We need the arm of a folding drone, from its root fitting to its motor. Datum: centre of the tube's inner end, x outward, z up.

- Root: a socket of 25.2 x 40.2 mm, corners R5.1, holds x = 0 to 36, with cross screws M4 at x = 9 and 22, z = 0.
- Motor: its mount sits on a level top face at z = 78, axis at x = 448.5. Cross screws M4 at x = 435.5 and 461.5, z = 67.
- End cap at x = 468, same section as the root; a 2.9 mm screw from each side at x = 463.5, z = 58.
- Wires run inside and leave through a 16 mm grommet hole on top at x = 385.
- Folded, the stretch from x = 230 to 350 lies over a deck whose screw heads reach z = 29.
- Loads: 123 N up at the motor; 100 N sideways at the end.
- 720 a year, at low cost, outdoors.

Root and motor lie at different heights, and the wires need a hollow section, so one bent tube does the whole job. Carbon would be stiffer but costs far more in this shape. I use 6061 with a 2 mm wall, bent soft over a mandrel and then hardened to T6.

Two opposite bends of 41 degrees lift the axis by 58 mm. The outer part's underside is then at z = 38, 9 mm above the screw heads, and the rise is complete at x = 222, before the deck begins. The bend radius is 60 mm, 1.5 times the tube's height; that is tight and needs a trial bend.

At the socket's mouth, 123 N x 412 mm is 51 N m, or 22 MPa; the sideways push gives about 24 MPa. The holes are drilled after bending, so that they follow the finished shape. The grommet hole goes through the top wall only.

The model, in FreeCAD:

```python
"""Arm."""

import math
import FreeCAD as App
import Part
from FreeCAD import Vector


def sin(degrees):
    return math.sin(math.radians(degrees))


def cos(degrees):
    return math.cos(math.radians(degrees))


CLEAR = {2.5: 2.8, 3: 3.2, 4: 4.2}
JOINT_X = 357
SLEEVE_FLOOR = 10
ROOT_BOLT_X = 19
ARM_W, ARM_H, ARM_R, ARM_WALL = 25, 40, 5, 2
ARM_START, BEND_X, ARM_END = JOINT_X + SLEEVE_FLOOR, 477, 835
RISE, BEND_R, BEND_ANGLE = 58, 60, 41
SLOPE_L = (RISE - 2 * BEND_R * (1 - cos(BEND_ANGLE))) / sin(BEND_ANGLE)
BEND_END = BEND_X + 2 * BEND_R * sin(BEND_ANGLE) + SLOPE_L * cos(BEND_ANGLE)
GROMMET_X = 752
GROMMET_HOLE = 16
INSERT_PITCH = 13
MOTOR_X = 815.5
MOUNT_BOLT_Z = -11  # under the arm's top
CAP_SCREW_X = -4.5
SIGNS = (1, -1)


def rounded_rectangle(width, height, radius):
    """A face in the YZ plane, centred on the origin."""
    arcs = []
    for i, (sy, sz) in enumerate(((1, 1), (-1, 1), (-1, -1), (1, -1))):
        centre = Vector(0, sy * (width / 2 - radius), sz * (height / 2 - radius))
        points = [centre + Vector(0, radius * cos(t), radius * sin(t)) for t in (90 * i, 90 * i + 45, 90 * i + 90)]
        arcs.append(Part.Arc(*points))
    edges = []
    for i, arc in enumerate(arcs):
        edges.append(arc.toShape())
        edges.append(Part.LineSegment(arc.EndPoint, arcs[(i + 1) % 4].StartPoint).toShape())
    return Part.Face(Part.Wire(edges))


ARM_HOLES = [(JOINT_X + ROOT_BOLT_X + k * INSERT_PITCH - ARM_START, 0, CLEAR[4]) for k in range(2)]
ARM_HOLES += [(MOTOR_X + s * INSERT_PITCH - ARM_START, RISE + ARM_H / 2 + MOUNT_BOLT_Z, CLEAR[4]) for s in SIGNS]
ARM_HOLES += [(ARM_END + CAP_SCREW_X - ARM_START, RISE, CLEAR[3])]

run, lift = BEND_R * sin(BEND_ANGLE), BEND_R * (1 - cos(BEND_ANGLE))
a, d = Vector(BEND_X - ARM_START, 0, 0), Vector(BEND_END - ARM_START, 0, RISE)
b, c = a + Vector(run, 0, lift), d - Vector(run, 0, lift)

outer = rounded_rectangle(ARM_W, ARM_H, ARM_R)
inner = rounded_rectangle(ARM_W - 2 * ARM_WALL, ARM_H - 2 * ARM_WALL, ARM_R - ARM_WALL)
section = outer.cut(inner).Faces[0]

turn = Vector(0, -1, 0)
root = section.extrude(a)
lower_bend = section.translated(a).revolve(a + Vector(0, 0, BEND_R), turn, BEND_ANGLE)
slope = section.rotated(Vector(0, 0, 0), turn, BEND_ANGLE).translated(b).extrude(c - b)
upper_bend = section.translated(d).revolve(d - Vector(0, 0, BEND_R), turn, BEND_ANGLE)
tip = section.translated(d).extrude(Vector(ARM_END - ARM_START - d.x, 0, 0))
arm = root.multiFuse([lower_bend, slope, upper_bend, tip]).removeSplitter()

for x, z, size in ARM_HOLES:
    arm = arm.cut(Part.makeCylinder(size / 2, ARM_W, Vector(x, ARM_W / 2, z), Vector(0, -1, 0)))
grommet_at = Vector(GROMMET_X - ARM_START, 0, RISE + ARM_H / 2)
arm = arm.cut(Part.makeCylinder(GROMMET_HOLE / 2, ARM_R, grommet_at, Vector(0, 0, -1)))

result = arm
Part.show(result)
```
